A ring magnet on a gripper's piston needs something above it to keep it there. Outside switches read this magnet through the cylinder wall, so don't disturb its field.

The magnet measures 19 × 12 × 2 mm. It sits loosely round an 11.8 mm hub that stands 0.15 mm higher than the magnet. Taking the hub's top as zero, your piece rests there, and the rod's 7.96 mm shoulder presses on it from above with about 2.5 kN. The rod's M5 stud passes through to the piston; for the first 1.5 mm under the shoulder it is necked to 3.8 mm.

A soft stop ring, 17 mm across, lies on top and pushes back with up to 251 N at the end of each opening stroke. All this moves in a 20 mm bore, and must never touch it. Quantity: 5,000 a year.

A flat disc does the job: it traps the magnet, spreads the stop ring's load and is clamped between hub and rod.

It is aluminium 6061-T6, because a steel disc would draw off part of the magnet's field. Under the rod's shoulder the pressure is 2,500 / (π/4 × (7.96² − 5.1²)) = 85 MPa, well inside what this alloy bears.

The outside diameter is 18 mm. Centred, that supports the whole 17 mm stop ring, overlaps the magnet by 3 mm all round and stays 1 mm off the bore. The 5.1 mm hole lets the M5 thread through but doesn't centre the disc: once clamped, it lies round the stud's 3.8 mm neck, and the disc can sit (5.1 − 3.8)/2 = 0.65 mm to one side. That still leaves about 0.35 mm to the bore and over 2 mm of overlap on the magnet, and the stop ring overhangs by only 0.15 mm. The disc is 1.5 mm thick.

The disc is turned from bar and faced on both sides. Both faces lie in the clamped joint, and a tilted one would tip the rod.

The part in build123d (millimetres):

```python
"""Magnet retainer."""

from build123d import *

RETAINER_D, RETAINER_BORE, RETAINER_T = 18, 5.1, 1.5
UP = (Align.CENTER, Align.CENTER, Align.MIN)


def disc(d, z, h, mode=Mode.ADD):
    """A round feature on the z axis of the piece being built."""
    with Locations((0, 0, z)):
        Cylinder(d / 2, h, align=UP, mode=mode)


outer = RETAINER_D
inner = RETAINER_BORE
length = RETAINER_T
edge = 0

with BuildPart() as ring:
    disc(outer, 0, length)
    if edge:
        chamfer(ring.edges().filter_by(GeomType.CIRCLE), edge)
    Hole(inner / 2)

result = ring.part
```
